In a drone's outer-rotor motor, 42 magnets spin round a fixed stator, and this part holds them and closes their magnetic circuit. Measured up from the motor's foot, the magnet set stands from 8 to 26 mm; it is 90.95 mm outside, 84 mm inside, and weighs 90 g. The aluminium rotor top enters from above with a 90.95 mm spigot between 30 and 32.5 mm, and has a shoulder at 32.5 mm. Both are bonded in. The fixed base below is 94 mm across and ends at 3.5 mm. Speed reaches 4,500 rpm, and drive torque 4.6 N m, in spray mist and rain. Make 800 a year.

The ring has to carry flux, so it is mild steel, turned and bored from tube in one chucking so that magnets and rotor top share an axis. Bare, it would rust in spray mist and rain, so it is painted. The bore from 8 mm up and the top face are masked for the adhesive, and a film of adhesive covers the steel left bare between magnets and rotor top.

The wall is 1.5 mm, from a 91 mm bore to 94 mm outside. The pole pitch is 84π / 42 = 6.3 mm and half of each pole's flux goes each way: with 0.7 T assumed in the gap, 3.14 x 0.7 / 1.5 = 1.47 T, which mild steel carries. Strength is no issue. The magnets pull outwards with 873 N in all at 4,500 rpm, which makes 139 N of hoop tension, or 5 MPa. The ring's own mass adds 4 MPa.

At the foot the bore narrows to 90 mm. This ledge, at 8 mm, sets the magnets' height while the adhesive cures. The ring ends at 4.5 mm and turns 1 mm clear of the base.

CAD program (CadQuery, mm):

```python
"""Flux ring."""

import cadquery as cq

MOTOR_D = 94
STATOR_Z = 8
RING_ID = 91
RING_LEDGE = 90
RING_Z = 4.5
RING_TOP = 32.5

ring = (
    cq.Workplane("XZ")
    .polyline([
        (RING_LEDGE / 2, RING_Z),
        (MOTOR_D / 2, RING_Z),
        (MOTOR_D / 2, RING_TOP),
        (RING_ID / 2, RING_TOP),
        (RING_ID / 2, STATOR_Z),
        (RING_LEDGE / 2, STATOR_Z),
    ])
    .close()
    .revolve(360, (0, 0), (0, 1))
    .faces(">Z").edges("%CIRCLE").chamfer(0.3)
    .faces("<Z").edges(cq.selectors.RadiusNthSelector(-1)).chamfer(0.3)
)

result = ring
```
